The front of a robot mower's welded steel body needs a skin that carries its sensors and shields the wheel motors hung under the floor. Coordinates: x from the middle, y rearward from midway between the axles, z from the ground, in mm.

Requirements:
- Meet the top panel at y −414, z 441, and the side walls at x ±320.
- Meet the two flat corner panels, which run from (±207, −490) to (±320, −464) in plan.
- Reach down and back to y −428, z 182, in front of the motors.
- Lidar, 65 mm square, 0.27 kg: four M3 screws on a 54 mm square, on a face sloping 22 degrees, centred 48 mm down from the top edge.
- Two puck antennas with M12 studs on the same slope, at x ±184, 38 mm down.
- Camera on an upright face at z 357: M3 screws at x ±22.5, and a 5 mm lead between them.
- Rain, wet grass, pushing by hand.
- 200 a year.

Three flat faces are asked for: an upright one for the camera, a 22 degree slope for the lidar, and a chin in front of the motors. I make them from one blank of 2 mm mild steel with two bends, so no weld seam crosses the front, where water and grass strike. The chin runs back at 45 degrees. The outer edges follow the corner panels and are welded to them and to the tub. Only the chin's rear edge, 640 mm long, stays free. Fingers close on its inner side when someone lifts the nose, and a break on the outside alone, as the welded edges have, would leave that side sharp from the laser: this edge is broken by 0.3 mm on both sides.

The M3 screws of lidar and camera need more thread than 2 mm gives, so their holes are 4.2 mm, for pressed-in nuts. The lidar's lower pair lies less than 4 mm from the bend and would be pulled out of round by it, so these holes are drilled in a jig after folding. The pucks' studs pass through 12.2 mm holes and take nuts inside. The camera's lead has a 14 mm hole behind its housing.

Two further 13 mm holes at x ±252 on the slope take blanking plugs.

The model, in OpenSCAD:

```openscad
// Nose.

$fn = 96;

BODY_T = 2;
SEAM = 0.1;  // each edge stands back this much from a weld seam
EDGE_BREAK = 0.3;  // blanks that are too large to tumble are brushed before bending
HALF = 320;  // between the side walls
TOP_Z = 441;
SILL_Z = 244;
NOSE_Y = -490;
NOSE_HALF = 207;
BROW_Y = -414;
NOSE_SLOPE = 22;
FACET_ANGLE = 13;
CHIN_Y = -428;  // the chin runs back at 45 degrees from the sill's height
CHIN_SLOPE = 45;
LIDAR_V = -48;
LIDAR_SCREWS = 54;
PUCK_AT = [184, -38];  // on the nose's slope, from the brow
PLUG_AT = [252, -39];
CAMERA_Z = 357;
CAMERA_SCREWS = 45;
CAMERA_LEAD = 14;
CLINCH = 4.2;  // hole
BEND_R = BODY_T;  // inside radius
eps = 0.01;

edge_z = TOP_Z - (BROW_Y - NOSE_Y) * tan(NOSE_SLOPE);
corner_y = NOSE_Y + (HALF - NOSE_HALF) * tan(FACET_ANGLE);
top_bend = [NOSE_Y + BEND_R, edge_z - bend_back(NOSE_SLOPE)];  // the bends' axes, in y and z
chin_bend = [NOSE_Y + BEND_R, SILL_Z + bend_back(CHIN_SLOPE)];
LIDAR_SPOTS = [for (x = [-1, 1], y = [-1, 1]) [x * LIDAR_SCREWS / 2, LIDAR_V + y * LIDAR_SCREWS / 2]];

function both(spot) = [spot, [-spot[0], spot[1]]];

// from a panel's corner line to the start of its bend
function bend_back(slope) = BEND_R * tan((90 - slope) / 2);

function arc(centre, r, from, to, steps = 24) =
    [for (i = [0:steps]) let (a = from + (to - from) * i / steps) centre + r * [cos(a), sin(a)]];

// one side of the sheet, from the chin round the front to the slope
function skin(r) = [
    chin_bend + r * [cos(270 - CHIN_SLOPE), sin(270 - CHIN_SLOPE)] + eps * [cos(CHIN_SLOPE), -sin(CHIN_SLOPE)],
    each arc(chin_bend, r, 270 - CHIN_SLOPE, 180),
    each arc(top_bend, r, 180, 90 + NOSE_SLOPE),
    top_bend + r * [cos(90 + NOSE_SLOPE), sin(90 + NOSE_SLOPE)] + eps * [cos(NOSE_SLOPE), sin(NOSE_SLOPE)]
];

function reversed(points) = [for (i = [len(points) - 1:-1:0]) points[i]];

// The front with both of its bends; only its flat sides are broken
module front() {
    difference() {
        rotate([90, 0, 90])
            linear_extrude(2 * (NOSE_HALF - SEAM), center = true)
                polygon(concat(skin(BEND_R), reversed(skin(BEND_R + BODY_T))));
        for (x = [-1, 1])
            translate([x * (NOSE_HALF - SEAM), NOSE_Y - BODY_T, chin_bend[1]])
                cylinder(r = EDGE_BREAK, h = top_bend[1] - chin_bend[1], $fn = 4);
    }
}

module outline(slope, rear_y, inset) {
    side = (corner_y - NOSE_Y) / cos(slope);
    rear = (rear_y - NOSE_Y) / cos(slope);
    intersection() {
        offset(delta = -inset)
            polygon([[NOSE_HALF, 0], [HALF, side], [HALF, rear],
                     [-HALF, rear], [-HALF, side], [-NOSE_HALF, 0]]);
        translate([-HALF, bend_back(slope)])
            square([2 * HALF, rear]);
    }
}

// A flat panel from the nose's corner line back, with its outer edges broken;
// the inner edges are the seams' roots
module panel(slope, rear_y) {
    hull() {
        linear_extrude(BODY_T - EDGE_BREAK)
            outline(slope, rear_y, SEAM);
        linear_extrude(BODY_T)
            outline(slope, rear_y, SEAM + EDGE_BREAK);
    }
}

module chin() {
    difference() {
        panel(CHIN_SLOPE, CHIN_Y);
        // the chin's rear edge is not welded, and fingers close on its inner side when the nose is lifted
        translate([0, (CHIN_Y - NOSE_Y) / cos(CHIN_SLOPE) - SEAM, 0])
            rotate([0, 90, 0])
                cylinder(r = EDGE_BREAK, h = 2 * HALF, center = true, $fn = 4);
    }
}

module holes(spots, d, reach = 8) {
    for (spot = spots)
        translate([spot[0], spot[1], 0])
            cylinder(d = d, h = 2 * reach, center = true);
}

difference() {
    union() {
        front();
        translate([0, NOSE_Y, edge_z])
            rotate([NOSE_SLOPE, 0, 0])
                panel(NOSE_SLOPE, BROW_Y);
        translate([0, NOSE_Y, SILL_Z])
            rotate([-CHIN_SLOPE, 0, 0])
                mirror([0, 0, 1])
                    chin();
    }

    translate([0, BROW_Y, TOP_Z])
        rotate([NOSE_SLOPE, 0, 0])
            translate([0, 0, BODY_T]) {
                holes(LIDAR_SPOTS, CLINCH, 3);
                holes(both(PUCK_AT), 12.2);
                holes(both(PLUG_AT), 13);
            }

    translate([0, NOSE_Y - BODY_T, CAMERA_Z])
        rotate([90, 0, 0]) {
            holes(both([CAMERA_SCREWS / 2, 0]), CLINCH);
            holes([[0, 0]], CAMERA_LEAD);
        }
}
```
